An air-driven pump reverses by a small pilot spool that its plates push to and fro. Design the replaceable sleeve in which the spool slides. Positions are along its axis from the body's middle, plus to the right.

- Body: open to an air chamber at each flat face, ±36 mm. The bore is 15 mm up to −14.5, 16 up to −3.5, 17 up to +7.5, then 18, with short cones between. Drillings of 4 mm enter at −11 (vent), 0 (signal) and +11 (supply); the one at 0 is 6.2 mm wide where it comes in from above.
- Spool: 9.9 mm, entering from the left. Its 10 mm PTFE rings, 2.4 mm wide, cross the outer two ports. Two clips on it, 89 mm apart inside, must stop it after 10 mm of travel.
- O-rings: 1.5 mm cord, bores 12, 13, 14 and 15 mm.
- Room at the faces: 22 mm diameter.

Air reaches 8.3 bar in either chamber, filtered but unoiled. Ordinary hand tools must suffice for changing it. Volume: 3,000 a year, one per pump.

The spool's clips settle the length: 89 − 10 = 79 mm, so the sleeve's ends are the stops.

I turn it from free-cutting brass, which suits the many grooves and small holes and does not rust in unoiled air. The bore is honed after cross drilling, so no burr is left to cut the PTFE rings.

Outside, the sleeve steps from 14.9 to 17.9 mm with the body's bore. Each O-ring tightens only in its own step and is never dragged over a drilling. The steps fall at the three ports, where 4 mm wide galleries carry air all round, so the sleeve may sit at any angle.

Each port has six 1.4 mm holes. Together they pass 9.2 mm², and the 2.4 mm rings bridge them. A single 4 mm hole would catch a ring.

A 21 mm head bears on the right face and a standard 15 mm retaining ring on the left. Air pushes the sleeve with at most 0.83 × π/4 × 18² = 211 N. The bore's left mouth opens to 11.2 mm to lead the spool's rings in.

The part in CadQuery (millimetres):

```python
"""Pilot sleeve."""

import cadquery as cq

PLAY = 0.1  # comes off each outside diameter that fits the body's bore
HUB_X = 36
PILOT_PITCH = 11
PILOT_BORES = (15, 16, 17, 18)
PILOT_D = 10
PILOT_HOLE = 1.4
PILOT_SLEEVE_X, PILOT_HEAD_D, PILOT_GALLERY = HUB_X + 3.5, 21, 13
CIRCLIP_X, CIRCLIP_T, CIRCLIP_GROOVE = HUB_X + 0.2, 1, 14.3  # DIN 471
PILOT_SLEEVE_RINGS = [(k * PILOT_PITCH, d) for k, d in zip((-1.5, -0.5, 0.5, 1.5), PILOT_BORES)]
PILOT_PORTS = [-PILOT_PITCH, 0, PILOT_PITCH]  # vent, signal, supply
FINE_GROOVE_W, FINE_DEPTH = 2, 1.25  # for 1.5 mm O-ring cord
LEAD_IN = (0.6, 1.2)


def led_in(d, start, end, inside=False):
    """A diameter from start to end, with a lead-in for seals at its start."""
    rise, run = LEAD_IN
    return [(d / 2 + (rise if inside else -rise), start), (d / 2, start + (run if end > start else -run)), (d / 2, end)]


PILOT_SLEEVE_OUTSIDE = (led_in(PILOT_BORES[0] - PLAY, -PILOT_SLEEVE_X, PILOT_PORTS[0])
                        + [((d - PLAY) / 2, z) for d, *ends in zip(PILOT_BORES[1:], PILOT_PORTS, [*PILOT_PORTS[1:], HUB_X]) for z in ends]
                        + [(PILOT_HEAD_D / 2, HUB_X), (PILOT_HEAD_D / 2, PILOT_SLEEVE_X)])
PILOT_SLEEVE_BORE = led_in(PILOT_D, -PILOT_SLEEVE_X, PILOT_SLEEVE_X, True)
PILOT_SLEEVE_GROOVES = ([(z, FINE_GROOVE_W, d - 2 * FINE_DEPTH) for z, d in PILOT_SLEEVE_RINGS] + [(z, 4, PILOT_GALLERY) for z in PILOT_PORTS]
                        + [(-CIRCLIP_X - CIRCLIP_T / 2, CIRCLIP_T + 0.1, CIRCLIP_GROOVE)])
PILOT_SLEEVE_HOLES = [(z, PILOT_HOLE, 6, 0) for z in PILOT_PORTS]

blank = (
    cq.Workplane("XZ")
    .polyline(PILOT_SLEEVE_OUTSIDE + PILOT_SLEEVE_BORE[::-1])
    .close()
    .revolve(360, (0, 0), (0, 1))
)
outside = PILOT_HEAD_D

part = blank
for z, width, root in PILOT_SLEEVE_GROOVES:
    groove = cq.Workplane("XY", origin=(0, 0, z - width / 2)).circle(outside).circle(root / 2).extrude(width)
    part = part.cut(groove)

for z, d, count, first in PILOT_SLEEVE_HOLES:
    drill = cq.Workplane("YZ", origin=(0, 0, z)).circle(d / 2).extrude(outside)
    for k in range(count):
        part = part.cut(drill.rotate((0, 0, 0), (0, 0, 1), first + k * 360 / count))

result = part
```
